Close a spare port in the side of a petrol tank, permanently and without leaks. The tank wall is 1 mm mild steel with a round hole of 20.2 mm. Taking the hole's centre as datum, the wall is flat up to 17 mm above it, and a weld seam of the tank runs level 18 mm below it. Inside, the flange of a baffle, 1 mm steel, lies against the wall: it covers the front of the hole and ends 1 mm aft of the hole's centre. Behind the hole, 21 mm in from the wall, a 16 mm steel tube runs fore and aft through the petrol; it carries the engine's stop wire and must stay whole. Pressure is about 0.1 bar. An operator may later want to drill the closure and tap it M10 x 1 for a fitting, so leave enough metal for at least five threads. The outside is painted and stands in the airstream. Yearly need: 1,200.

The closure is welded in, since a screwed plug would need a seal that ages in petrol. Mild steel S235 welds readily to the tank's sheet, and a round piece with a step is a short turning job from bar.

A spigot 20 mm across and 1 mm long drops into the 20.2 mm hole and centres the boss while it is welded. It ends flush with the inside of the wall. The flange is 34 mm across, the most that the flat allows above the hole. Below, it stops 1 mm short of the tank's seam, so the two welds run together there and need care in the leak test.

The boss stands 5 mm proud, which with the spigot makes 6 mm of solid metal: six threads of M10 x 1. Its outer edge slopes in by 2 mm over the last 2 mm of height.

The baffle's flange lies behind more than half of a later bore, so drill and tap must go on through it, 7 mm in all, with a light feed where the drill meets the flange's edge. The stop wire's tube lies only 27 mm behind the boss's face (5 + 1 + 21), and a drill that lurches through could pierce it. Set a stop on the 9 mm drill at 12 mm, which clears the 7 mm of metal and the drill's 3 mm point, and let neither tap nor fitting reach in beyond 20 mm. Petrol vapour can ignite from drilling: drain the tank and purge it with nitrogen first, and flush out the chips before it is filled again.

The model, in CadQuery:

```python
"""Side boss."""

import cadquery as cq

SKIN = 1
SIDE_BOSS_D = 40

SIDE_BOSS_SPIGOT = 20
SIDE_BOSS_PROFILE = [(SIDE_BOSS_SPIGOT / 2, -SKIN), (SIDE_BOSS_SPIGOT / 2, 0), (SIDE_BOSS_D / 2 - 3, 0), (SIDE_BOSS_D / 2 - 3, 3), (SIDE_BOSS_D / 2 - 5, 5)]

# blanks a spare port
boss = (
    cq.Workplane("XZ")
    .polyline([(0, -SKIN), *SIDE_BOSS_PROFILE, (0, 5)])
    .close()
    .revolve(360, (0, 0, 0), (0, 1, 0))
)

result = boss
```
